This is the outer side wall of a 6 m transfer cart, on the side with the battery isolator. It closes the deck's edge, encloses the low equipment bay and takes knocks from pallets. It carries little of the payload. We make twelve carts a year.

Datum: x from mid-cart, heights from the floor.
- Deck top at 950. Corner plates join at x = ±2,850.
- Bay bulkheads at x = −920 and 1,070; bay underside at 115.
- A door frame from x = −865 to 1,020, with its top at 620, stands in this wall and is open at the bottom.
- From x = 1,350 forward, steered tyres swing through its plane. From 1,450 they can rise to 564.
- Hub caps 125 mm across stand in its plane at x = −1,415 and −2,615, height 250.
- Isolator at x = 80, height 800: a handle cup 100 × 100 mm, and four M5 at ±120 and ±50, screwed from inside.

Wheels and bay want opposite things, so the lower edge has two levels. Over the wheels it runs at 567, 3 mm above the highest steered tyre. Between x = −1,100 and 1,245 it drops to 115 and covers the bay. Slopes of 45° and upright edges below them join the two, and the corners have a 25 mm radius.

The wall is one laser-cut plate of 15 mm S355, 5,700 mm long, with no seam on the visible face. The doorway is cut 1,887 mm wide and up to 621, and the frame is welded into it. That leaves the frame 1 mm of play at each end and at the top. In a doorway cut to its own outside, 1,885 mm wide and up to 620, it would have none and might not drop in.

For the isolator there is a square window of 100 mm. Its four M5 holes are tapped 11.5 mm deep from behind, which leaves the outer face closed.

The model, in CadQuery:

```python
"""The wall, drawn flat: x runs from mid-cart, y is the height above the floor, and z = 0 is the outer face."""

import cadquery as cq

LENGTH = 6000
CORNER = 150
DECK_Z, BAND_Z, BAY_Z = 950, 567, 115
BAY_X, BAY_SLOPE, BAY_R = (-1100, 1245), 200, 25
SKIN_T = 15
COVER_X = (-865, 1020)
COVER_TOP = 620
DOOR_PLAY = 1  # at each end and at the top, so that the door frame drops in
HATCH_TAP = 11.5
ISOLATOR_X = 80
ISOLATOR_Z = 800
ISOLATOR_W = 100
ISOLATOR_SCREWS = [(x, y) for x in (-120, 120) for y in (-50, 50)]


def window(x0, x1, y0, y1):
    return cq.Workplane("XY", origin=(x0, y0, 0)).box(x1 - x0, y1 - y0, SKIN_T, centered=False)


def side_outline():
    """The side band with its dropped middle and the doorway of the bay."""
    end, knee = LENGTH / 2 - CORNER, BAND_Z - BAY_SLOPE
    return (
        cq.Workplane("XY")
        .polyline([(-end, DECK_Z), (-end, BAND_Z), (BAY_X[0] - BAY_SLOPE, BAND_Z), (BAY_X[0], knee), (BAY_X[0], BAY_Z),
                   (BAY_X[1], BAY_Z), (BAY_X[1], knee), (BAY_X[1] + BAY_SLOPE, BAND_Z), (end, BAND_Z), (end, DECK_Z)])
        .close()
        .extrude(SKIN_T)
        .edges("|Z")
        .filter(lambda e: abs(e.Center().x) < end - 1)
        .fillet(BAY_R)
        .cut(window(COVER_X[0] - DOOR_PLAY, COVER_X[1] + DOOR_PLAY, BAY_Z, COVER_TOP + DOOR_PLAY))
    )


def make_far_side():
    return (
        side_outline()
        .copyWorkplane(cq.Workplane("XY", origin=(ISOLATOR_X, ISOLATOR_Z, SKIN_T)))
        .rect(ISOLATOR_W, ISOLATOR_W)
        .cutBlind(-SKIN_T)
        .pushPoints(ISOLATOR_SCREWS)
        .hole(2 * 2.5, HATCH_TAP)
    )


result = make_far_side()
```
